Design the carriage that links a dispensing head to the rails inside a closed beam. Datum: middle of the rail blocks; y = 0 on their faces, forward positive; z up.

- Blocks at x = ±26, z = ±37, M3 threads on a 20 mm square.
- Belt clamp, 26 wide at x = 10, z = -1 to -22.5, standing 4 mm proud of y = 0; M3 threads at z = -4.5 and -19.
- Front panels at y = 16 to 17.2, with slits 8 high at z = -37 and 56. The lower slit ends at ±265 from mid beam, the upper one at ±258, where the top panel's screw ears (z = 53 to 64) close it; the carriage travels ±200, and 25 mm must stay free for a finger.
- Head plate at y = 34: M3 screws at x = -31, 12, 31 (lower) and 12, 31 (upper), a 3 mm pin at x = 21.5 in each row.
- On top: lead duct at z = 53, x = -47.5 to 3.5, running out through the upper slit, M3 at x = -43.5 and -0.5; chain bracket at z = 63, M3 at x = 20 and 28.
- Sensor flag at x = 50, M3 at z = 1 and 10.
- Head: 115 N, including 5 kg 100 mm ahead of its plate.

The head hangs outside the panels, so the load must cross two 8 mm slits. I mill a 9 mm plate with two ribs, 6 mm thick and 25 mm long, from one piece of 6061-T6. There is no joint to slip between plate and rib, and each rib has 1 mm free above and below.

The lower rib is 80 mm wide, which leaves exactly 25 mm at the slit's ends. The upper one is 28 mm wide and shares its slit with the lead duct. That slit misses the 25 mm: the rib stops 258 - 236 = 22 mm from the right ear and the duct 258 - 247.5 = 10.5 mm from the left one, which can crush a finger. Before this is made, the ears must be cut back to x = ±265 below z = 60, with their tops raised to z = 67 for a 7 mm neck, and the duct and its lid cut back to x = -40 ahead of y = 9, with the lead way 1 mm further right; that leaves 29 and 25 mm. The tools' overhang pulls on the upper rib with 49 x 100 / 93 = 53 N, which is small for the 130 mm² left beside its threads and pin groove.

The rib ends carry the M3 threads for the head. The lower pin has a round hole; the upper lies in a groove across its rib, so the ribs' spacing need not match the head plate exactly.

A pocket 4 mm deep takes the belt clamp, and its walls take the belt's pull. The plate's top edge is stepped, 53 mm high for the duct and 63 mm for the chain bracket.

The model, in build123d:

```python
"""X carriage."""

from itertools import product as combinations
from build123d import *

UP = Vector(0, 0, 1)
RIGHT = Vector(1, 0, 0)
FRONT = Vector(0, 1, 0)


def both(size, about=0):
    return about - size, about + size


def grid(xs, ys, zs):
    """Every point with one of these x, y and z."""
    return [Vector(p) for p in combinations(*(v if isinstance(v, (tuple, list, range)) else [v] for v in (xs, ys, zs)))]


PITCH = {3: 0.5, 4: 0.7, 5: 0.8, 6: 1.0, 8: 1.25}
TAP_DRILL = {3: 2.5, 4: 3.3, 5: 4.2, 6: 5.0, 8: 6.8}
CLEAR = {3: 3.4, 4: 4.5, 5: 5.5, 6: 6.6, 8: 9.0}
LEAD_IN = 0.5
TIGHT = 0.02
PIN_SLOT_ROOM = 0.02
CARRIAGE_LIFT = 28
CLAMP_L = 26
CLAMP_SIDES = (1, 22.5)
CLAMP_SCREWS = (4.5, 19)
CLAMP_SUNK, CLAMP_R, CLAMP_PLAY = 4, 3, 0.1  # its back lies in a pocket of what it drives
SENSOR_SIDE = 19
FLAG_SCREWS = (9, 18)
CHAIN_H = 15
CHAIN_SCREWS = (9, 17)
BEAM_Y = 84
BEAM_H = 96
RIB_T = 6
X_RAIL_Z = both(37)
X_BLOCKS = both(26)
CARRIAGE_W, CARRIAGE_T, X_CLAMP = 100, 9, 10
RIB_Z, RIB_X, RIB_SCREW_X, RIB_DOWEL_X = (-37, 56), (both(40), (8, 36)), ((-31, 12, 31), (12, 31)), 21.5  # lower and upper
X_CHAIN_R = 48
X_CHAIN_TOP = 2 * X_CHAIN_R + CHAIN_H - BEAM_H / 2  # above the beam's middle
CHAIN_TAB_X = 11  # where the chain's bracket begins on the carriage
LEAD_X = -22
LEAD_Z = RIB_Z[1] - RIB_T / 2
DUCT_SCREWS = both(21.5)
HEAD_Y = 146
SECTION = {"x": Plane.YZ, "y": Plane.XZ, "z": Plane.XY}


def ends(size):
    """A size is a (from, to) pair, or a width about zero."""
    return tuple(sorted(size)) if isinstance(size, tuple) else both(size / 2)


def facing(points, way):
    return [Location(Plane(origin=p, z_dir=way)) for p in points]


def turn(origin, x_dir, z_dir):
    return Location(Plane(origin=origin, x_dir=x_dir, z_dir=z_dir))


def prism(corners, axis, span, mode=Mode.ADD):
    """An outline (u, v) or (u, v, corner radius), extruded along an axis."""
    low, high = ends(span)
    with BuildSketch(mode=Mode.PRIVATE) as outline:
        Polygon(*[c[:2] for c in corners], align=None)
        for u, v, radius in (c for c in corners if len(c) == 3 and c[2]):
            fillet(outline.vertices().sort_by_distance((u, v, 0))[0], radius)
    way = {"x": RIGHT, "y": FRONT, "z": UP}[axis]
    extrude(Pos(way * low) * (SECTION[axis] * outline.sketch), amount=high - low, dir=way, mode=mode)


def block(x, y, z, r=0, axis="z", mode=Mode.ADD):
    """A box, with its edges along one axis rounded."""
    sizes = {"x": x, "y": y, "z": z}
    span = sizes.pop(axis)
    (u0, u1), (v0, v1) = map(ends, sizes.values())
    prism([(u0, v0, r), (u1, v0, r), (u1, v1, r), (u0, v1, r)], axis, span, mode)


def turned(profile, points=((0, 0, 0),), way=UP, mode=Mode.ADD):
    """A profile of (diameter, height), revolved at each point."""
    with BuildPart(mode=Mode.PRIVATE) as round_part:
        with BuildSketch(Plane.XZ):
            Polygon(*[(d / 2, z) for d, z in profile], align=None)
        revolve(axis=Axis.Z)
    with Locations(*facing(points, way)):
        add(round_part.part, mode=mode)


def boss(points, way, d, length, mode=Mode.ADD):
    with Locations(*facing(points, way)):
        Cylinder(d / 2, length, align=(Align.CENTER, Align.CENTER, Align.MIN), mode=mode)


def drill(points, way, d, depth):
    """Holes into the face that looks that way."""
    boss(points, -way, d, depth, Mode.SUBTRACT)


def tap(points, way, m, depth):
    """Blind threads, drilled three pitches deeper."""
    core, floor = TAP_DRILL[m], depth + 3 * PITCH[m]
    turned([(0, 0), (m, 0), (m, -depth), (core, -depth), (core, -floor), (0, -floor - 0.3 * core)], points, way, Mode.SUBTRACT)


def seat(points, way, d, depth):
    """Reamed or bored holes with a lead-in."""
    turned([(0, 0), (d + 2 * LEAD_IN, 0), (d, -LEAD_IN), (d, -depth), (0, -depth)], points, way, Mode.SUBTRACT)


def dowel_hole(points, way, d, depth, room=1, tight=TIGHT):
    """Blind holes for a dowel, with room under the reamer."""
    seat(points, way, d - tight, depth)
    turned([(0, 0), (d - 0.2, 0), (d - 0.2, -depth - room), (0, -depth - room - 0.3 * (d - 0.2))], points, way, Mode.SUBTRACT)


def slot(points, way, along, d, play, depth):
    with BuildSketch(*[Plane(origin=p, x_dir=along, z_dir=way) for p in points], mode=Mode.PRIVATE) as slots:
        SlotCenterToCenter(play, d)
    extrude(slots.sketch, amount=depth, dir=-way, mode=Mode.SUBTRACT)


def shifted(points, *by):
    return [p + Vector(*by) for p in points]


def clamp_seat(place):
    """The pocket for a belt clamp; place is the middle of the belt loop on the face, with z into the metal."""
    with BuildPart(mode=Mode.PRIVATE) as room:
        block(CLAMP_L + 2 * CLAMP_PLAY, (CLAMP_SIDES[0] - CLAMP_PLAY, CLAMP_SIDES[1] + CLAMP_PLAY), (0, CLAMP_SUNK), CLAMP_R + CLAMP_PLAY)
    add(place * room.part, mode=Mode.SUBTRACT)


def carriage_screws(y):
    return [p + q for p in grid(X_BLOCKS, y, X_RAIL_Z) for q in grid(both(10), 0, both(10))]


def rib_screws(y):
    return [p for xs, z in zip(RIB_SCREW_X, RIB_Z) for p in grid(xs, y, z)]


reach, half, step = HEAD_Y - BEAM_Y - CARRIAGE_LIFT, CARRIAGE_W / 2, RIB_X[1][0] - 1
with BuildPart() as part:
    prism([(-half, -51), (half, -51), (half, X_CHAIN_TOP), (step, X_CHAIN_TOP), (step, LEAD_Z, 3.2), (-half, LEAD_Z)], "y", (0, CARRIAGE_T))
    for x, z in zip(RIB_X, RIB_Z):  # ribs through the slits
        block(x, (CARRIAGE_T, reach), both(RIB_T / 2, z), 2, "y")
    clamp_seat(turn((X_CLAMP, 0, 0), RIGHT, FRONT))
    drill(carriage_screws(CARRIAGE_T) + grid(X_CLAMP, CARRIAGE_T, [-u for u in CLAMP_SCREWS]), FRONT, CLEAR[3], CARRIAGE_T)
    tap(rib_screws(reach), FRONT, 3, 9)
    dowel_hole([(RIB_DOWEL_X, reach, RIB_Z[0])], FRONT, 3, 7, tight=0)
    slot([(RIB_DOWEL_X, reach, RIB_Z[1])], FRONT, UP, 3 + PIN_SLOT_ROOM, RIB_T, 6.5)  # the upper dowel lies in a groove across its rib
    tap(grid(half, 4, [SENSOR_SIDE - u for u in FLAG_SCREWS]), RIGHT, 3, 7)
    tap(shifted(grid(CHAIN_SCREWS, CARRIAGE_T / 2, X_CHAIN_TOP), CHAIN_TAB_X, 0), UP, 3, 8)
    tap(shifted(grid(DUCT_SCREWS, CARRIAGE_T / 2, LEAD_Z), LEAD_X, 0), UP, 3, 7.5)

result = part.part
```
